- Stops dropped tools, or a lid being lifted on, from touching live 48 V terminals in a robot.
- Datum: the top of the first of three pillars; x across, y along the row of terminals.
- Pillars: 7 mm hexagons with M4 threads, tops level, at (0, 0), (27, 107) and (-27, 107).
- Live poles: x 0, at y 21, 53, 93 and 121, each 14 mm across. Bare cable lugs reach up to 24 mm from them.
- The highest screw head is 9 mm below the pillars' tops.
- The robot's metal lid is 33 mm above them.
- A fitter should see the terminals without taking the part off.
- The battery can feed well over 100 A into a fault, so the part must not keep a flame going.
- 100 a year.

It must insulate, survive a dropped spanner, stay clear and put itself out after an arc. Flame-retardant polycarbonate does all four; acrylic is clear too, but cracks and burns.

A flat 2 mm sheet is enough, because the pillars already hold it 9 mm above the highest screw head. It is cut to shape, with no bends and no tool.

It measures 72 x 152 mm with 5 mm corners. Across, it reaches 36 mm from the poles, 12 mm beyond the end of any bare lug. Along the row, it runs from 9 mm in front of the first pillar to 15 mm past the edge of the last pole.

Three 5.5 mm holes give the M4 screws 1.5 mm of play, since the pillars are 50 mm tall and may lean a little. The sides stay open for the cables, so it guards from above only.

The model, in build123d:

```python
"""Terminal cover. Keeps tools and the lid off every bare plus terminal.

x and y are from the robot's middle, which puts the first pillar at (-118, 79); z = 0 is the pillars' tops.
"""

from build123d import *

SHEET = 2
CLEAR = {3: 3.4, 4: 4.5, 5: 5.5, 6: 6.6, 8: 9, 10: 10.5}  # clearance holes
PLATE_R = 5
FUSE_AT, CONTACTOR_AT, POST_AT, CONVERTER_AT = (-118, 116), (-118, 186), (118, 92), (42, 76)
RECEIVER_AT, SMALL_FUSE_AT, RESISTOR_AT, RELAY_AT = (-42, 66), (-58, 104), (-149, 88), (-149, 143)
FUSE_FEET, CONTACTOR_FEET, POST_FEET, CONVERTER_FEET = (0, 37), (27, 0), (22, 0), (39, 0)
RECEIVER_FEET, SMALL_FUSE_FEET, RESISTOR_FEET, RELAY_FEET = (26, 0), (22, 0), (0, 21), (0, 21)
UNIT_HOLES = [(x + s * a, y + s * b) for (x, y), (a, b) in (
    (FUSE_AT, FUSE_FEET), (CONTACTOR_AT, CONTACTOR_FEET), (POST_AT, POST_FEET), (CONVERTER_AT, CONVERTER_FEET),
    (RECEIVER_AT, RECEIVER_FEET), (SMALL_FUSE_AT, SMALL_FUSE_FEET), (RESISTOR_AT, RESISTOR_FEET), (RELAY_AT, RELAY_FEET)) for s in (1, -1)]
PILLARS = UNIT_HOLES[1:4]
COVER_AT = (-118, 146)
COVER_W = 72
COVER_L = 152

with BuildPart() as cover:
    with BuildSketch():
        with Locations(COVER_AT):
            RectangleRounded(COVER_W, COVER_L, PLATE_R)
        with Locations(*PILLARS):
            Circle(CLEAR[5] / 2, mode=Mode.SUBTRACT)
    extrude(amount=SHEET)

result = cover.part
```
